Two cable sockets must stay with the frame of a vehicle when its plastic cover is lifted off. Design what holds them.

The frame offers two bars, 14 mm square, running fore and aft with their centres 150 mm apart. Each has an M4 thread in its top at the same station. Take the midpoint between these threads, at the bars' top, as datum.

The sockets stand upright at 13 mm rearward, 44 mm right, and 13 mm forward, 44 mm left. Each has an M15 thread with two flats 13.5 mm apart, and a nut below. Their flanges seat 12.5 mm above the datum. Around each, a rubber grommet in the cover, 36 mm across, must rest on your part at that same height to shut out dust.

Plugging in pushes with about 50 N. Yearly number: 1,000.

A bridge from bar to bar puts both sockets at the right height with two screws. I laser cut it from 1.5 mm 5052-H32 and bend it to a hat, feet first.

Its top face is 12.5 mm above the bars. It is 62 mm wide, because the two grommets are offset by 26 mm and are 36 mm across; any narrower and one would overhang the edge. The legs stand 128 mm apart inside, just clear of the bars, and each foot ends flush with its bar's outer side.

The socket holes are 15.2 mm with flats 13.7 mm apart, so a socket can't turn while its nut is tightened.

A 50 N push at one socket bends the top by 50 x 20.75 x 108.75 / 129.5 = 870 N mm. Across the 48 mm left beside the hole that is about 48 MPa, a quarter of the sheet's yield.

The model, in FreeCAD:

```python
"""Socket plate. It bridges the bearers, the frame's two bars, and holds the two sockets up in the cover's grommets, so the cover lifts off free of them.

The origin is the vehicle's: the brief's datum lies at x = -187, y = 0, z = 178. x runs rearward, y to the right and z up.
"""

import FreeCAD as App
import Part
from FreeCAD import Vector

BODY_TOP = 196
WALL = 3.5
COVER_LEADS = [(-174, 44), (-200, -44)]  # x, y of the two sockets
THIN_SHEET = 1.5
BULKHEAD_TOP = 164
BEARER = 14
BUFFER_Y = 75
BUFFER_Z = BULKHEAD_TOP + BEARER
SOCKET_X, SOCKET_PLATE_W, SOCKET_PLATE_Z = (COVER_LEADS[0][0] + COVER_LEADS[1][0]) / 2, 62, BODY_TOP - WALL - 2
SOCKET_THREAD = 15
SOCKET_FLATS = 13.5
CLEAR = {3: 3.4, 4: 4.5, 5: 5.5, 6: 6.6}
BOTH = (-1, 1)
SOCKET_SCREWS = [(SOCKET_X, s * BUFFER_Y) for s in BOTH]


def bent(thickness, x, width, *corners):
    """A sheet, width wide from x on, whose right-hand face runs through these square corners (y, z)."""
    points = [Vector(x, y, z) for y, z in corners]
    runs = [(b - a).normalize() for a, b in zip(points, points[1:])]
    lefts = [Vector(1, 0, 0).cross(r) * thickness for r in runs]
    others = [p + a + b for p, a, b in zip(points, [Vector(), *lefts], [*lefts, Vector()])]
    section = Part.Face(Part.makePolygon([*points, *others[::-1], points[0]]))
    sheet = section.extrude(Vector(width, 0, 0))

    inner, outer = [], []
    for k in range(1, len(points) - 1):
        left_turn = runs[k - 1].cross(runs[k]).x > 0
        inner.append(others[k] if left_turn else points[k])
        outer.append(points[k] if left_turn else others[k])
    for bends, radius in ((inner, thickness), (outer, 2 * thickness)):
        middles = [p + Vector(width / 2, 0, 0) for p in bends]
        edges = [e for e in sheet.Edges if any((e.CenterOfMass - m).Length < 0.01 for m in middles)]
        sheet = sheet.makeFillet(radius, edges)
    return sheet


def socket_hole(x, y, z, depth, play):
    """Two flats keep a socket from turning in its hole."""
    thread = Part.makeCylinder((SOCKET_THREAD + play) / 2, depth, Vector(x, y, z))
    width = SOCKET_FLATS + play
    flats = Part.makeBox(width, 2 * SOCKET_THREAD, depth, Vector(x - width / 2, y - SOCKET_THREAD, z))
    return thread.common(flats)


side, toe, top = BUFFER_Y - BEARER / 2 - 4, BUFFER_Y + BEARER / 2, SOCKET_PLATE_Z - THIN_SHEET
corners = [(-toe, BUFFER_Z), (-side, BUFFER_Z), (-side, top), (side, top), (side, BUFFER_Z), (toe, BUFFER_Z)]
plate = bent(THIN_SHEET, SOCKET_X - SOCKET_PLATE_W / 2, SOCKET_PLATE_W, *corners)
plate = plate.makeFillet(3, [e for e in plate.Edges
                             if abs(e.CenterOfMass.y) > toe - 1 and e.BoundBox.ZLength > THIN_SHEET / 2])

holes = [socket_hole(x, y, top, THIN_SHEET, 0.2) for x, y in COVER_LEADS]
holes += [Part.makeCylinder(CLEAR[4] / 2, 3 * THIN_SHEET, Vector(x, y, BUFFER_Z - THIN_SHEET)) for x, y in SOCKET_SCREWS]
plate = plate.cut(holes)

result = plate
Part.show(result)
```
